This fitting joins the shin tube of a leg prosthesis to the alignment joint under the knee. Take the face toward the joint as zero. The joint's dome has a radius of 25 mm, centred 19.5 mm outside that face. Its four-sided stub reaches 15.1 mm in and is 20 mm over the corners. M8 set screws bear on its flats 8.8 mm in and 7.3 mm from the axis, square to flats that slope 8°. The joint tilts 7° in pitch or roll. From the other end comes a drawn tube of 29.9 to 30.1 mm, which must turn for toe-out and then hold 50 N m of twist. Steps bend the joint with 120 N m. Technicians have hex keys only, and 400 are needed yearly.

One turned piece of 7075-T6 does both jobs. At the joint end a 45 mm collar gives the four M8 screws their thread, and the 27.2 mm bore lets the stub tilt. The tube stops on a ledge 20 mm in, clear of the stub, and has 32 mm of 30.15 mm bore.

Around the tube the band is only 2.9 mm thick, so that it can close. A 2 mm saw slit runs to 1.5 mm above the ledge, and an M5 bolt draws it shut. The bolt lies 19 mm from the axis, with 1.2 mm of metal between its hole and the bore, so that it squeezes the band and does not pry the lug. At 6 N m it pulls about 6 kN, which should hold some 77 N m at a friction of 0.2; a bench test must confirm it. A 10 mm radius leads the 24 mm lug into the band, where the stress is highest.

CAD program (build123d, mm):

```python
"""Tube clamp."""

import math
from build123d import *

def tan(degrees):
    return math.tan(math.radians(degrees))


DOME_R, DOME_SUNK = 25, 12.5  # the sphere's centre lies this far behind the pyramid's base
PYRAMID_H = 22.1
PYRAMID_TOP = 16.3
PYRAMID_SLOPE = 8
RECEIVER_GAP, RECEIVER_BORE = 7, 27.2  # from the pyramid's base to the receiver's face
SET_D = 8
SET_Z = 15.8
SET_R = PYRAMID_TOP / 2 - (PYRAMID_H - SET_Z) * tan(PYRAMID_SLOPE)
TUBE_BORE = 30.15
TUBE_SEAT = 20
CLAMP_L, CLAMP_RING_D, CLAMP_RING_TO, CLAMP_D = 52, 45, 13, 36
LUG_W, LUG_H, LUG_R, LUG_FILLET = 24, 12, 27.5, 10
PINCH_D = 5
PINCH_HOLE = 5.5
PINCH_R = 19
PINCH_SEAT = 8
PINCH_CBORE = 9
SLIT_W, SLIT_SAW, SLIT_SAW_Y, SLIT_END = 2, 60, 36, TUBE_SEAT + 1.5  # in the bore the slit ends 1.5 above the tube's ledge
RECEIVER_D = 44
RECEIVER_H = 13
ANCHOR_THREAD = 36
ANCHOR_GRIP = 11
RECEIVER_NECK = (33.8, RECEIVER_H + 3)  # this and the four lines above size another, threaded piece, make_receiver's default; the clamp uses none of them


def corners(points):
    """A half section as (r, z, radius of the arc that ends there). A third number in a given point breaks that corner, a fourth is such a radius."""
    out = []
    for k, (r, z, *more) in enumerate(points):
        if more and more[0]:
            for other in (points[k - 1], points[(k + 1) % len(points)]):
                share = more[0] / math.dist((r, z), other[:2])
                out.append((r + (other[0] - r) * share, z + (other[1] - z) * share, 0))
        else:
            out.append((r, z, more[1] if len(more) > 1 else 0))
    return out


def half_section(points):
    points = corners(points)
    with BuildSketch(Plane.XZ) as sketch:
        with BuildLine():
            for a, b in zip(points, points[1:] + points[:1]):
                RadiusArc(a[:2], b[:2], b[2]) if b[2] else Line(a[:2], b[:2])
        make_face()
    return sketch.sketch


def hole(at, along, *steps, lead=0.0):
    """The room of a stepped hole: (diameter, depth) for each step, and a chamfer at its mouth."""
    with BuildPart(Plane(at, z_dir=along)) as room:
        for d, depth in steps:
            Cylinder(d / 2, depth, align=(Align.CENTER, Align.CENTER, Align.MIN))
        if lead:
            Cone(steps[0][0] / 2 + lead, steps[0][0] / 2, lead, align=(Align.CENTER, Align.CENTER, Align.MIN))
    return room.part


SET_SCREWS = [Rot(0, 0, a) * Pos(SET_R, 0, SET_Z - RECEIVER_GAP) * Rot(0, 90 + PYRAMID_SLOPE, 0) for a in range(0, 360, 90)]  # at their tips, in a receiver
SEAT = [(RECEIVER_BORE / 2, math.sqrt(DOME_R**2 - (RECEIVER_BORE / 2) ** 2) - DOME_SUNK - RECEIVER_GAP), (math.sqrt(DOME_R**2 - (DOME_SUNK + RECEIVER_GAP) ** 2), 0, 0, DOME_R)]
RECEIVER_SECTION = [*SEAT, (RECEIVER_D / 2, 0, 1), (RECEIVER_D / 2, RECEIVER_H, 0.6), (RECEIVER_NECK[0] / 2, RECEIVER_H), (RECEIVER_NECK[0] / 2, RECEIVER_NECK[1]), (ANCHOR_THREAD / 2, RECEIVER_NECK[1]),
                    (ANCHOR_THREAD / 2, RECEIVER_H + ANCHOR_GRIP, 1), (RECEIVER_BORE / 2, RECEIVER_H + ANCHOR_GRIP, 0.5)]


def clamp_end(d, length):
    """The band that the lug is cut from, and the tube's bore."""
    return [(d / 2, length - LUG_H), (LUG_R, length - LUG_H, 1.5), (LUG_R, length, 1.5), (TUBE_BORE / 2, length, 0.6), (TUBE_BORE / 2, TUBE_SEAT), (RECEIVER_BORE / 2, TUBE_SEAT)]


CLAMP_SECTION = [*SEAT, (CLAMP_RING_D / 2 - 3.5, 0), (CLAMP_RING_D / 2, 8, 0, -11), (CLAMP_RING_D / 2, CLAMP_RING_TO), (CLAMP_D / 2, CLAMP_RING_TO + 9, 0, -24), *clamp_end(CLAMP_D, CLAMP_L)]
SLIT_SAW_Z = SLIT_END + math.sqrt((SLIT_SAW / 2) ** 2 - (SLIT_SAW_Y - TUBE_BORE / 2) ** 2)


def lug_outline(d):
    with BuildSketch() as outline:
        Circle(d / 2)
        Rectangle(LUG_W, LUG_R + 1, align=(Align.CENTER, Align.MIN))
        fillet(outline.vertices().filter_by_position(Axis.Y, 1, d / 2), LUG_FILLET)
    return outline.sketch


def make_receiver(profile=RECEIVER_SECTION):
    with BuildPart() as receiver:
        revolve(half_section(profile), Axis.Z)
        with Locations(*[place * Pos(0, 0, 12) for place in SET_SCREWS]):
            Cylinder(SET_D / 2, 20, mode=Mode.SUBTRACT)
    return receiver.part


profile = CLAMP_SECTION
d = CLAMP_D
length = CLAMP_L

bolt = (d / 2, PINCH_R, length - LUG_H / 2)
with BuildPart() as clamp:
    add(make_receiver(profile))
    with BuildSketch(Plane.XY.offset(length - LUG_H)):
        Circle(LUG_R + 2)
        add(lug_outline(d), mode=Mode.SUBTRACT)
    extrude(amount=LUG_H, mode=Mode.SUBTRACT)
    with BuildSketch(Plane.YZ):
        SlotCenterPoint((SLIT_SAW_Y, length), (SLIT_SAW_Y, SLIT_SAW_Z), SLIT_SAW)
    extrude(amount=SLIT_W / 2, both=True, mode=Mode.SUBTRACT)
    add(hole(bolt, (-1, 0, 0), (PINCH_CBORE, d / 2 - PINCH_SEAT), (PINCH_HOLE, d / 2), (PINCH_D, d)), mode=Mode.SUBTRACT)

result = clamp.part
```
